An electrician finds the right breaker from a list of circuits on the panelboard's front. This part holds that list.

- The list is a card, 120 mm wide, 229 mm long and 0.5 mm thick.
- It must be readable without taking it out, and fingers must be able to draw it out upward when a circuit changes.
- The part sits on a flat, painted steel trim. A field 210 mm wide and 320 mm high is free there, between a label and some screw heads.
- The trim may not be drilled, since live parts lie behind it.
- The board hangs upright beside a compressor, and the card must not shake out.
- People walk past closely, so the part should stand out from the trim by no more than 2 mm.
- The hall is dry and reaches 40 °C.
- We need 3,000 a year.

The card needs a clear front, three closed sides and an open top, from which it can't fall while the board hangs upright. I form this as a shallow pocket in one sheet of clear PVC, 0.3 mm thick. PVC stays firm at 40 °C, and a single forming tool is enough for 3,000 a year.

The pocket is 1 mm deep inside, so the part stands 1.3 mm out from the trim. Its walls slope at 45°, which lets the sheet off the tool. The pocket is 122 mm wide at the trim and 120 mm at its front. At the card's front face that leaves 0.5 mm at each side.

From its floor to its mouth the pocket is 218 mm high, so about 12 mm of the card stands out for the fingers.

A flat rim surrounds the pocket, 18 mm wide at the sides and 12 mm at the foot. Adhesive on it holds the sleeve without holes in the trim. Over all it measures 158 x 230 mm.

CAD program (build123d, mm):

```python
"""Directory sleeve. A clear pocket, open at its top, with a flat rim on three sides."""

import math
from build123d import *

DRAFT = 0.6
SLEEVE_W = 158
SLEEVE_RIM = 18
SLEEVE_FOOT = 12
SLEEVE_H = 230
SLEEVE_T = 0.3


class Span(BaseSketchObject):
    """A rectangle given by its bounds, with corners of radius r."""

    def __init__(self, x0, x1, y0, y1, r=0, mode=Mode.ADD):
        face = Face.make_rect(abs(x1 - x0), abs(y1 - y0), Plane(((x0 + x1) / 2, (y0 + y1) / 2, 0)))
        super().__init__(face.fillet_2d(r, face.vertices()) if r else face, mode=mode)


def drafted(sketch, *depths, angle=DRAFT, r=0):
    """A sketch extruded from its plane by each depth, its walls leaning in by the mould's draft, its far edges rounded by r."""
    plane, solids = sketch.workplanes[0], []
    for depth in depths:
        way = plane.z_dir * math.copysign(1, depth)
        for face in sketch.sketch.faces():
            prism = Solid.extrude(face, way * abs(depth))
            walls = [f for f in prism.faces() if abs(f.normal_at().dot(way)) < 0.01]
            solid = prism.draft(walls, Plane(plane.origin, z_dir=way), angle)
            solids.append(solid.fillet(r, solid.faces().sort_by(Axis(plane.origin, way))[-1].edges()) if r else solid)
    return solids


def level(y):
    """The plane at height y; its sketch axes are X and Z, and it looks down, toward the sleeve's foot."""
    return Plane.XZ.offset(-y)


def sleeve_pocket(z, inset):
    half = SLEEVE_W / 2 - SLEEVE_RIM
    with BuildSketch(Plane.XY.offset(z), mode=Mode.PRIVATE) as pocket:
        Span(inset - half, half - inset, SLEEVE_FOOT + inset, SLEEVE_H + 5)
    return drafted(pocket, 1, angle=45)[0]


with BuildPart() as sleeve:
    with BuildSketch():
        Span(-SLEEVE_W / 2, SLEEVE_W / 2, 0, SLEEVE_H)
    extrude(amount=SLEEVE_T)
    add(sleeve_pocket(SLEEVE_T, -0.4 * SLEEVE_T))
    add(sleeve_pocket(0, 0), mode=Mode.SUBTRACT)
    split(bisect_by=level(SLEEVE_H))

result = sleeve.part
```
